Please design the shell of the connector box at the foot of a floor-mounted robot. It encloses the sockets' wiring and a small circuit board. We need 150 a year.

Measure x backwards from the robot's upright axis and z up from the floor. A cast wall ends at x = 192, but from z = 228 up its stop nose reaches back to x = 226. The foot's top is at z = 25, and a stop pin sweeps past at z = 233. Two flat side plates close the ends at y = ±113 and carry the box.

A removable socket panel, 160 × 216 mm, lies on a sloping face from (296, 225) to (353, 61). The sockets and their nuts reach through it within 54 mm of its middle along the slope and 72 mm across. The panel is held by M4 screws 14 mm round each end of the slope, at y = ±99. The board needs four posts, at x = 220 and 270, y = −90 and −40. The hall has coolant mist.

Floor, chin, slope and roof follow one another in a single outline, so one strip of 2 mm DC01, laser cut and given three bends, makes them all. Only the ends at the side plates need joining. They are TIG welded along the outside corners, and the box is powder coated afterwards against the mist.

The strip is 226 mm wide and starts at x = 194, 2 mm clear of the cast wall. Its roof at z = 225 passes 3 mm under the wall's nose and 8 mm under the stop pin. The bends are 2 mm inside and so 4 mm outside.

The window is 116 × 176 mm with 8 mm corners. It lets the sockets through and leaves 20 mm of metal under the panel at each side.

A 2 mm sheet holds under three turns of an M4 thread. The four panel screws therefore get 5.4 mm holes for clinch nuts, and the floor has four 4.2 mm holes for pressed standoffs.

CAD program (CadQuery, mm):

```python
"""Box wrap."""

import cadquery as cq

CLINCH_SHANK, STANDOFF_D = 5.4, 4.2
FOOT_HEIGHT = 25
SHEET = 2
BOX_HALF = 113
BOX_TOP = 225
BOX_FRONT = 194
BOX_KNEE = 296
BOX_TIP = (353, 61)
PANEL = (160, 216)
PANEL_WINDOW = (116, 176)
PANEL_TAB = (24, 18)
PANEL_SCREW = 14
BOARD_AT = (245, -65)
BOARD_HOLES = (50, 50)


def profile(front):
    """The closed side profile of the box, from the given front."""
    return (
        cq.Workplane("XZ")
        .moveTo(front, FOOT_HEIGHT)
        .lineTo(BOX_KNEE, FOOT_HEIGHT)
        .lineTo(*BOX_TIP)
        .lineTo(BOX_KNEE, BOX_TOP)
        .lineTo(front, BOX_TOP)
        .close()
    )


BOX_SLOPE = cq.Vector(BOX_TIP[0] - BOX_KNEE, 0, BOX_TIP[1] - BOX_TOP)
PANEL_PLANE = cq.Plane(
    cq.Vector(BOX_KNEE, 0, BOX_TOP) + BOX_SLOPE * 0.5,
    BOX_SLOPE,
    cq.Vector(-BOX_SLOPE.z, 0, BOX_SLOPE.x),
)
BOX_CHIN = cq.Vector(BOX_KNEE - BOX_TIP[0], 0, FOOT_HEIGHT - BOX_TIP[1])
TAB_PLANES = [
    cq.Plane((BOX_KNEE, 0, BOX_TOP), (-1, 0, 0), (0, 0, 1)),
    cq.Plane((BOX_TIP[0], 0, BOX_TIP[1]), BOX_CHIN, cq.Vector(-BOX_CHIN.z, 0, BOX_CHIN.x)),
]  # roof and chin, from their corners
PANEL_SCREWS = [(PANEL_SCREW, side * (PANEL[1] - PANEL_TAB[1]) / 2) for side in (1, -1)]

# bent sheet, open at the front and the sides
wrap = profile(BOX_FRONT).extrude(BOX_HALF, both=True).edges("|Y and (not <X)").fillet(2 * SHEET)
cavity = (
    profile(BOX_FRONT - SHEET)
    .offset2D(-SHEET, "intersection")
    .extrude(BOX_HALF, both=True)
    .edges("|Y and (not <X)")
    .fillet(SHEET)
)
wrap = wrap.cut(cavity)

# panel window
window = cq.Sketch().rect(*PANEL_WINDOW).vertices().fillet(8)
wrap = wrap.cut(cq.Workplane(PANEL_PLANE).workplane(offset=-3).placeSketch(window).extrude(4))

# panel screws
for plane in TAB_PLANES:
    wrap = wrap.cut(
        cq.Workplane(plane)
        .workplane(offset=-3)
        .pushPoints(PANEL_SCREWS)
        .circle(CLINCH_SHANK / 2)
        .extrude(4)
    )

# board standoffs
wrap = wrap.cut(
    cq.Workplane("XY", origin=(*BOARD_AT, FOOT_HEIGHT))
    .rarray(*BOARD_HOLES, 2, 2)
    .circle(STANDOFF_D / 2)
    .extrude(SHEET)
)

result = wrap
```
